- Counterbalances the orbiting table of a laboratory shaker: 3.5 kg, running 1.5 mm off the motor's axis at up to 2,000 rpm. With other tube blocks on the table, the shaker runs at up to 3,000 rpm.
- It turns with an eccentric journal. Datum: the journal's axis and end face; z up, in mm. The motor's axis lies 1.5 toward +y, and the weight is needed on that side.
- Journal: 14.99 across, chamfered by 0.2, free for the top 2.5. An M4 thread in its end, at y 3, is 8 deep.
- The bearing sits in a round boss of the table, 35 across, which ends at z −2.5. Boss and journal share an axis.
- Room: the table's floor lies at z −13 and a film under cooling fins at z 5. Walls of the table come within 43.5 of the motor's axis.
- It should work as near the bearing's height as possible, so that little tilting couple remains.
- 2,000 a year.

The table's unbalance is 3,500 × 1.5 = 5,250 g mm, and the weight has to fit between floor and fins. Steel gives the moment in this space. I laser-cut a half-disc from 15 mm plate and mill its recess and bore.

Its radius is 41.5 mm about the motor's axis, which leaves 2 mm to the table's walls. A full half-disc gives 2/3 × 41.5³ × 15 × 0.00785 = 5,600 g mm. Recess and hub take off about 360, so roughly 5,200 remain.

A recess 38 mm across and 10 mm deep lets the disc hang round the bearing's boss, with 1.5 mm of gap. The weight thus turns almost level with the bearing.

The disc rests on the journal's end. Its 15.05 mm bore fits round the journal over 1.3 mm below the chamfer and takes the pull, which is 520 N at 3,000 rpm: 520 / (15 × 1.3) = 27 MPa. One countersunk screw holds it down. As it stands off centre, it also fixes the disc's angle.

The part in CadQuery (millimetres):

```python
"""Balance disc. It hangs round the bearing, in its plane. It is seated on the journal's end, and keyed by its screw, which stands off centre.
Here z counts from the disc's underside; the journal's end face lies at z 11.5."""

import math
import cadquery as cq

THROW = 1.5
BEARING_BORE = 15
BEARING_BOSS = 35
DISC_R = 41.5
DISC_HUB = 12
DISC_T = 15
DISC_RECESS = (BEARING_BOSS + 3, 10)
DISC_SEAT = 11.5
DISC_SCREW = (0, 3)
DISC_BORE = BEARING_BORE + 0.05
CLEAR = {3: 3.4, 4: 4.5, 5: 5.5}
COUNTERSINK = 9  # ISO 10642 M4


def disc_outline():
    """About the journal's axis; the weight stands opposite the throw."""
    hub_x = math.sqrt(DISC_HUB**2 - THROW**2)
    return (
        cq.Workplane("XY")
        .moveTo(-DISC_R, THROW)
        .threePointArc((0, THROW + DISC_R), (DISC_R, THROW))
        .lineTo(hub_x, THROW)
        .threePointArc((0, -DISC_HUB), (-hub_x, THROW))
        .close()
    )


recess = cq.Workplane("XY").circle(DISC_RECESS[0] / 2).extrude(DISC_RECESS[1])
bore = cq.Workplane("XY").circle(DISC_BORE / 2).extrude(DISC_SEAT)

result = (
    disc_outline()
    .extrude(DISC_T)
    .edges("|Z")
    .fillet(2)
    .cut(recess)
    .cut(bore)
    .faces(">Z")
    .workplane(origin=(0, 0, DISC_T))
    .pushPoints([DISC_SCREW])
    .cskHole(CLEAR[4], COUNTERSINK, 90)
)
```
